A stove door's handle carries a roller that must catch behind something fixed to the firebox. Design that catch. Datum: the handle's axis, and the front face of the 5 mm steel front plate. "Inboard" is towards the door opening.

- Behind the plate a steel wall stands 9.5 mm outboard. Inboard of it the plate is cut away, from 29 mm below the axis to 38 above.
- A 12.7 mm rod turns on the axis. Its barrel-shaped roller is 12 mm across and 17 long, with its middle 15 mm from the axis.
- Latched, the roller points inboard and 45° up, its front side 10.2 mm behind the datum face.
- Lifting the handle turns it 100°, to 55° below inboard. There it must pass out freely with the door.
- Latching draws the door in by 4 mm.
- The door's seal pulls the roller forward with up to 1,000 N.
- Hot and dry; 2,000 a year.

The roller needs a slope to climb and a flat to rest on. One 5 mm plate of mild steel S235 gives both: laser cut, then bent by 18° on a narrow die, because the ramp is only 19 mm long. Over 12.3 mm of rise the ramp draws the door in by 12.3 × tan 18° = 4 mm. The latched roller sits above the bend, on the flat, so the seal can't turn the handle back.

The plate lies behind the front plate, laps it by 12 mm above the cut-out, and is welded to it and to the side wall. Without the wall's help, 1,000 N × 27.4 mm / 140 mm³ would give 196 MPa at the cut-out's edge: under the 235 MPa yield when cold, but over the 150 MPa or so that this steel keeps at 300 °C. So the weld to the wall is needed. With it, the plate can only bend along the slant from that weld's lower end to the cut-out's edge at the plate's inboard side, 42.4 mm long and 13.4 mm from the roller's middle. There 1,000 N × 13.4 mm / 177 mm³ gives about 76 MPa.

Below 12 mm above the axis, the plate is cut back to 8 mm inboard, which clears the rod by 1.6 mm. The ramp's lower corner is cut off by 9 × 13 mm, and there the unlatched roller passes.

The model, in FreeCAD:

```python
"""Keeper. Lies in the corner of front plate and side wall. The roller rises behind its ramp and comes to rest on the flat.

The origin is on the handle's axis, 10 mm behind the front plate's front face. X points outboard, Y to the rear and Z up.
RISER_X (the side wall) and HANDLE_X count from the middle of the firebox.
"""

import math

import FreeCAD as App
import Part
from FreeCAD import Vector

PLATE = 5
RISER_X = 270
HANDLE_X = 260.5
KEEPER_X, KEEPER_H, KEEPER_GAP = -24, 50, (-8, 12)  # from the handle's axis
RAMP_Z, RAMP_L, RAMP_ANGLE, RAMP_CORNER = 7, 19, 18, (9, 13)  # draws the door in by 4


def edge_at(shape, point):
    """The edge whose middle is nearest to the point."""
    return min(shape.Edges, key=lambda edge: edge.CenterOfMass.distanceToPoint(point))


end = RISER_X - HANDLE_X
middle = (KEEPER_X + end) / 2
s, c = math.sin(math.radians(RAMP_ANGLE)), math.cos(math.radians(RAMP_ANGLE))
tip = (-RAMP_L * s, RAMP_Z - RAMP_L * c)
bend = (-PLATE, RAMP_Z + PLATE * math.tan(math.radians(RAMP_ANGLE / 2)))  # inside of the fold

profile = [
    tip,
    (0, RAMP_Z),
    (0, KEEPER_H),
    (-PLATE, KEEPER_H),
    bend,
    (tip[0] - PLATE * c, tip[1] + PLATE * s),
]
points = [Vector(KEEPER_X, y, z) for y, z in profile]
keeper = Part.Face(Part.makePolygon(points + points[:1])).extrude(Vector(end - KEEPER_X, 0, 0))
keeper = keeper.makeFillet(PLATE, [edge_at(keeper, Vector(middle, *bend))])
keeper = keeper.makeFillet(2 * PLATE, [edge_at(keeper, Vector(middle, 0, RAMP_Z))])

# the rod passes here, and the unlatched roller by the ramp's cut corner
gap = Part.makeBox(
    KEEPER_H - KEEPER_GAP[0],
    RAMP_L,
    KEEPER_H + KEEPER_GAP[1],
    Vector(KEEPER_GAP[0], -RAMP_L, -KEEPER_H),
)
gap = gap.makeFillet(3, [edge_at(gap, Vector(KEEPER_GAP[0], -RAMP_L / 2, KEEPER_GAP[1]))])

foot = Vector(KEEPER_GAP[0], *tip)
corner = Part.Face(Part.makePolygon([
    foot,
    foot + Vector(0, s, c) * RAMP_CORNER[1],
    foot - Vector(RAMP_CORNER[0], 0, 0),
    foot,
])).extrude(Vector(0, -c, s) * PLATE)

result = keeper.cut(gap).cut(corner)
Part.show(result)
```
